This pruning-shear lever cradles the branch while the blade passes, and carries the palm's handle; 60,000 are needed a year. From the pivot axis, with x toward the handles and z = 0 at the shear plane, the blade lies below, 4 mm thick, its edge through (-65, 3), (-34, -14) and (-10, -10) when shut; it turns 34° between two stop flats 9 mm out that meet this lever on a 45° ray, and its 2 mm wire notch, 8.3 mm out at the root, comes to 101° when open. A bolt 7.96 mm across with flats 6.4 mm apart passes through to a 14.2 mm flange nut at z = 5, a spring seats at (28.6, 8), a latch nose swings at 15.2 mm about (18.6, -15.8), and a 300 N squeeze arrives 110 mm out through a 15 mm thick plastic handle.

A concave edge keeps the branch from sliding outward. The lever is forged in C45, machined, hardened, ground and chrome plated. Its shear face is hollowed 0.3 mm behind a narrow land, so along the jaw the blade rubs only near the edge.

The pivot hole is broached: 8.04 mm round sides take the load, and flats 6.5 mm apart stop the bolt turning. On the back, one straight shoulder, 9 mm out and square to the 45° ray, meets both of the blade's stop flats. The latch step is an arc of 15.5 mm about the latch's centre, so the push runs through that centre and leaves 0.3 mm of play.

The neck is narrowest 23 mm out: 300 N × 87 mm over about 125 mm³ is 210 MPa, below C45's yield. A 5 mm hole behind it lets the plastic key through. A 2.5 mm oil hole beside the nut opens into a pocket in the shear face.

The part in CadQuery (millimetres):

```python
"""Hook lever."""

import math
import cadquery as cq

BORE_D = 8
PIVOT_PLAY = 0.04  # ground off the bolt's diameter
KEYED_D = BORE_D + PIVOT_PLAY
PIVOT_FLATS = 6.5
DRAFT = 7  # of the forgings
HOOK_T = 5
HOOK_RUNS = [
    [(-62.3, 2.6, -62.6, 1.1), (-53.5, -3.5, -53.8, -5), (-46.5, -7.2, -46.7, -8.8), (-40, -9.2, -40, -10.9), (-33, -10.1, -33, -11.9),
     (-26.5, -10, -26.5, -11.9), (-20.3, -8.5, -19.7, -10.3), (-16.3, -5.5, -15.4, -7.1), (-13.6, -1.2, -12.6, -2.6), (-11.4, 3.4, -10.5, 1.8),
     (-9, 9.2, -8.6, 6.7)],  # edge and throat
    [(-9, 9.2, -8.6, 6.7), (1.3, 12.5, 1.3, 10), (13.3, 16.3, 13.3, 13.9), (25.3, 19.2, 25.6, 17), (38, 22.2, 37.5, 20.2)],  # back
    [(38, 22.2, 37.5, 20.2), (44, 8.5, 42.8, 10.6)],  # end, inside the grip
    [(44, 8.5, 42.8, 10.6), (35, 7.7, 35, 10), (28.5, 8.3, 28, 10.8), (23.5, 7.3, 22.3, 9.4), (18.5, 2.8, 16.6, 4), (15.7, -3.2, 13.4, -2.4),
     (12.8, -10.2, 10.6, -9.4)],  # arch
    [(12.8, -10.2, 10.6, -9.4), (8.5, -11.4, 7.8, -10.7), (5.8, -13, 4.6, -11.7), (5.5, -16.3, 4.1, -13.9)],  # heel, before the step is cut
    [(5.5, -16.3, 4.1, -13.9), (-2, -19.3, -2.4, -16.3), (-11, -21.3, -11, -18.4), (-22.5, -21.8, -22.5, -18.9), (-34.5, -19.6, -34.2, -16.9),
     (-46.5, -14.6, -46, -12.2), (-58.5, -6.1, -57.6, -4.6), (-64, -0.8, -63.4, -0.1)],  # belly
    [(-64, -0.8, -63.4, -0.1), (-64.3, 1.6, -63.4, 0.8), (-62.3, 2.6, -62.6, 1.1)],  # tip
]
SAP_ARC, SAP_SLOPE = [(-65, 3.2), (-43.5, -12.2), (-25, -11.4)], 25  # the sap band along the edge
HOLLOW_ARC, HOLLOW_W, HOLLOW_DEPTH = [(-68, 1.4), (-45.5, -12.3), (-22, -14)], 6, 0.3  # the shear face is hollowed behind a land along the edge
SHOULDER_ANGLE, SHOULDER_AT = 45, 9  # the stop on the hook lever's back
STEP, STEP_CORNER = [(2, -11), (17, -8), (7, -20), (2, -20)], 1.6  # the latch step's inside corner is round
OIL_D, OIL_AT = 2.5, (-4.6, -6.4)
OIL_POCKET_D = 4.5  # a countersink in the shear face
KEY_D, KEY_AT = 5, (35.8, 15.2)  # the grip keys through this hole
NOTCH_W, NOTCH_L, NOTCH_ROOT, NOTCH_ANGLE = 2, 8, 8.3, 101  # the wire cutter
BLADE_T = 4
UPPER_ROWS = [
    (26.7, 21.3, 37.2, 6.2, 6.8, 0.9), (29.3, 23.1, 38.9, 5.7, 6.9, 0.9), (33.5, 25.7, 41.5, 5.2, 7, 0.9), (38.5, 28.2, 44, 4.8, 7, 0.9),
    (42.5, 29.9, 46, 4.6, 7, 0.9), (45, 30.4, 47.5, 4.5, 7, 0.9), (47.5, 29.3, 49, 4.4, 7, 0.8), (50.5, 26.6, 51.5, 4.4, 7, 0.7),
    (54.5, 23.4, 55, 4.4, 7.1, 0.6), (59.5, 20.7, 59.5, 4.4, 7.2, 0.4), (66, 19.3, 66, 4.6, 7.4, 0.3), (74, 18.7, 74, 5.1, 7.5, 0.3),
    (83, 18.7, 83, 5.7, 7.5, 0.3), (93, 18.5, 93, 6.3, 7.5, 0.3), (103.5, 17.9, 103, 6.3, 7.5, 0.3), (114, 16.6, 112.5, 5.6, 7.4, 0.3),
    (124, 14.5, 122, 4.2, 7.2, 0.3), (133.5, 11.5, 131, 2.2, 6.8, 0.3), (141, 8.9, 139, 0.3, 6.4, 0.3), (145.5, 7.2, 144, 0, 5.6, 0.2),
]
UPPER_NECK = (30.5, 17.5, 37.5, 10.3, 3, 0.6)
GRIP_DOME = 5.8
SECTIONS = 60
GRIP_WALL, CORE_T = 2.5, 7
PIN_D = 2.5
PIN_SEAT = 1.2
UPPER_PIN = (123, 9.4)
SPRING_FROM, SPRING_TO = (30.2, -12.8), (28.6, 8)
SPRING_ANGLE = math.degrees(math.atan2(SPRING_TO[1] - SPRING_FROM[1], SPRING_TO[0] - SPRING_FROM[0]))
PEG = [(-3, 0), (-3, 3.3), (-0.25, 3.3), (0.05, 2.2), (4.5, 1.5), (5, 0)]  # length and radius of a drafted seat and its peg
RIVET_AT = (18.6, -15.8)
NOSE_R = 15.2
NOSE_PLAY = 0.3  # to the hook's step with the jaws squeezed shut


def polar(r, angle, centre=(0, 0)):
    return centre[0] + r * math.cos(math.radians(angle)), centre[1] + r * math.sin(math.radians(angle))


def handle_section(row, draft):
    """A rounded section between two points of the outline, widest at the parting."""
    x0, y0, x1, y1, half, square = row
    a, b = cq.Vector(x0, y0, 0), cq.Vector(x1, y1, 0)
    flank, crown = (0.65 + 0.85 * square) * half, (1.275 - 0.425 * square) * half
    lean = (b - a).normalized() * (flank * math.tan(math.radians(draft)))
    inward = lean + (b - a) * ((1 - square) / 4)
    return cq.Wire.assembleEdges([
        cq.Edge.makeBezier([a, a + lean + up * flank, a + inward + up * crown, b - inward + up * crown, b - lean + up * flank, b])
        for up in (cq.Vector(0, 0, 1), cq.Vector(0, 0, -1))
    ])


def handle(rows, draft, dome):
    """A smooth body along two rails through the rows, closed by a dome after the last one."""
    before, last = [cq.Vector((r[0] + r[2]) / 2, (r[1] + r[3]) / 2, 0) for r in rows[-2:]]
    ahead, side, end = (last - before).normalized() * dome, cq.Vector(*rows[-1][:2], 0) - last, []
    for along, size in (polar(1, angle) for angle in (62, 42, 24, 8)):
        a, b = last + ahead * along + side * size, last + ahead * along - side * size
        end.append((a.x, a.y, b.x, b.y, rows[-1][4] * size, rows[-1][5]))
    upper = [cq.Vector(r[0], r[1], r[4]) for r in rows + end]
    lower = [cq.Vector(r[2], r[3], r[5]) for r in rows + end]
    run = [0.0]
    for a, b, c, d in zip(upper, upper[1:], lower, lower[1:]):
        run.append(run[-1] + ((b - a).Length + (d - c).Length) / 2)
    rails = [cq.Edge.makeSpline(points, parameters=run) for points in (upper, lower)]
    steps = [[rail.positionAt(run[-1] * k / SECTIONS, mode="parameter") for rail in rails] for k in range(SECTIONS + 1)]
    return cq.Solid.makeLoft([handle_section((a.x, a.y, b.x, b.y, a.z, b.z), draft) for a, b in steps])


def mould_pin(at):
    """The pin that stands in a grip's mould and seats in the back of its core."""
    return cq.Solid.makeCone(PIN_D / 2, PIN_D / 2 + CORE_T * math.tan(math.radians(DRAFT)), CORE_T,
                             cq.Vector(*at, PIN_SEAT - CORE_T / 2), cq.Vector(0, 0, -1))


def core(neck, rows, pin):
    """The steel inside a grip: it grows out of the lever's neck and follows the grip at one wall's depth, square to its outline."""
    inner = []
    for before, row, after in zip(rows[:1] + rows, rows, rows[1:] + rows[-1:]):
        x0, y0, x1, y1, half, square = row
        across = cq.Vector(x1 - x0, y1 - y0, 0).normalized()
        a, b = (
            across * (GRIP_WALL / across.cross(cq.Vector(after[k] - before[k], after[k + 1] - before[k + 1], 0).normalized()).Length)
            for k in (0, 2)
        )
        inner.append((x0 + a.x, y0 + a.y, x1 - b.x, y1 - b.y, min(half - GRIP_WALL, CORE_T / 2), square))
    return cq.Workplane(obj=handle([neck, *inner], DRAFT, GRIP_DOME - GRIP_WALL)).cut(mould_pin(pin))


def peg(seat, angle):
    """A spring seat with its peg, lying in the parting."""
    return (
        cq.Workplane("XZ")
        .polyline(PEG).close()
        .revolve(360, (0, 0, 0), (1, 0, 0))
        .rotate((0, 0, 0), (0, 0, 1), angle)
        .translate((*seat, 0))
    )


def arc_through(points):
    return cq.Edge.makeThreePointArc(*[cq.Vector(x, y, 0) for x, y in points])


def slope_cut(path, z, slope, left, right):
    """What lies above a slope that follows a path at height z and falls from its right to its left."""
    fall = math.tan(math.radians(slope))
    high, low = (right, z + right * fall), (-left, z - left * fall)
    ahead = path.tangentAt(0)
    plane = cq.Plane(origin=path.startPoint(), xDir=ahead.cross(cq.Vector(0, 0, 1)), normal=ahead * -1)
    return cq.Workplane(plane).polyline([high, low, (low[0], high[1])]).close().sweep(path)


def hook_outline(z):
    """The hook lever's flanks slope in from the shear plane both ways."""
    f = z / HOOK_T if z >= 0 else -0.5 * z / HOOK_T
    runs = [[cq.Vector(x + f * (u - x), y + f * (v - y), z) for x, y, u, v in run] for run in HOOK_RUNS]
    return cq.Wire.assembleEdges([cq.Edge.makeSpline(run, parameters=[float(k) for k in range(len(run))]) for run in runs])


def lap(angle, at):
    """The room for the other lever: all that lies below the shear plane, up to a straight shoulder square to a ray from the pivot."""
    return (
        cq.Workplane(origin=(-100, 0, -10))
        .box(at + 100, 120, 10, centered=(False, True, False))
        .rotate((0, 0, 0), (0, 0, 1), angle)
    )


def hollow():
    """A shallow slot with round ends along the hollow's arc."""
    arc = arc_through(HOLLOW_ARC)
    a, b, c = [cq.Vector(x, y, 0) for x, y in HOLLOW_ARC]
    u, v, w = [(p - arc.arcCenter()).normalized() * (HOLLOW_W / 2) for p in (a, b, c)]
    start = a - arc.tangentAt(0) * (HOLLOW_W / 2)
    end = c + arc.tangentAt(1) * (HOLLOW_W / 2)
    return (
        cq.Workplane(origin=(0, 0, -HOLLOW_DEPTH))
        .moveTo((a + u).x, (a + u).y)
        .threePointArc((b + v).toTuple()[:2], (c + w).toTuple()[:2])
        .threePointArc(end.toTuple()[:2], (c - w).toTuple()[:2])
        .threePointArc((b - v).toTuple()[:2], (a - u).toTuple()[:2])
        .threePointArc(start.toTuple()[:2], (a + u).toTuple()[:2])
        .close()
        .extrude(2 * HOLLOW_DEPTH)
    )


def wire_notch(angle):
    return (
        cq.Workplane(origin=(0, 0, -HOOK_T))
        .pushPoints([polar(NOTCH_ROOT + NOTCH_L / 2, angle)])
        .slot2D(NOTCH_L, NOTCH_W, angle)
        .extrude(2 * HOOK_T)
    )


def latch_step():
    """The step in the hook's heel; its end is an arc about the latch rivet."""
    nose = cq.Workplane(origin=(*RIVET_AT, -HOOK_T)).circle(NOSE_R + NOSE_PLAY).extrude(2 * HOOK_T)
    return (
        cq.Workplane(origin=(0, 0, -HOOK_T))
        .polyline(STEP).close()
        .extrude(2 * HOOK_T)
        .intersect(nose)
        .edges("|Z").edges(cq.selectors.NearestToPointSelector((*STEP[0], 0)))
        .fillet(STEP_CORNER)
    )


def keyed_hole():
    """The pivot hole of the hook lever: its round sides take the cutting load, and its flats keep the bolt from turning."""
    flats = cq.Workplane(origin=(0, 0, -HOOK_T)).rect(PIVOT_FLATS, 2 * KEYED_D).extrude(2 * HOOK_T)
    return cq.Workplane(origin=(0, 0, -HOOK_T)).circle(KEYED_D / 2).extrude(2 * HOOK_T).intersect(flats)


def round_hole(at, d):
    return cq.Workplane(origin=(*at, -HOOK_T)).circle(d / 2).extrude(2 * HOOK_T)


def hook_body(face):
    """The hook lever before the lap and the holes are cut, with its front face at that height."""
    return (
        cq.Workplane(obj=cq.Solid.makeLoft([hook_outline(z) for z in (-BLADE_T, 0, face)], True))
        .cut(slope_cut(arc_through(SAP_ARC), HOOK_T, SAP_SLOPE, 5, 3))
        .union(core(UPPER_NECK, UPPER_ROWS[2:], UPPER_PIN))
        .union(peg(SPRING_TO, SPRING_ANGLE + 180))
    )


def make_hook_lever():
    return (
        hook_body(HOOK_T)
        .cut(lap(SHOULDER_ANGLE, SHOULDER_AT))
        .cut(hollow())
        .cut(latch_step())
        .cut(wire_notch(NOTCH_ANGLE))
        .cut(keyed_hole())
        .cut(round_hole(OIL_AT, OIL_D))
        .cut(round_hole(KEY_AT, KEY_D))
        .cut(cq.Solid.makeCone(OIL_POCKET_D / 2, 0, OIL_POCKET_D / 2, cq.Vector(*OIL_AT, 0)))
    )


result = make_hook_lever()
```
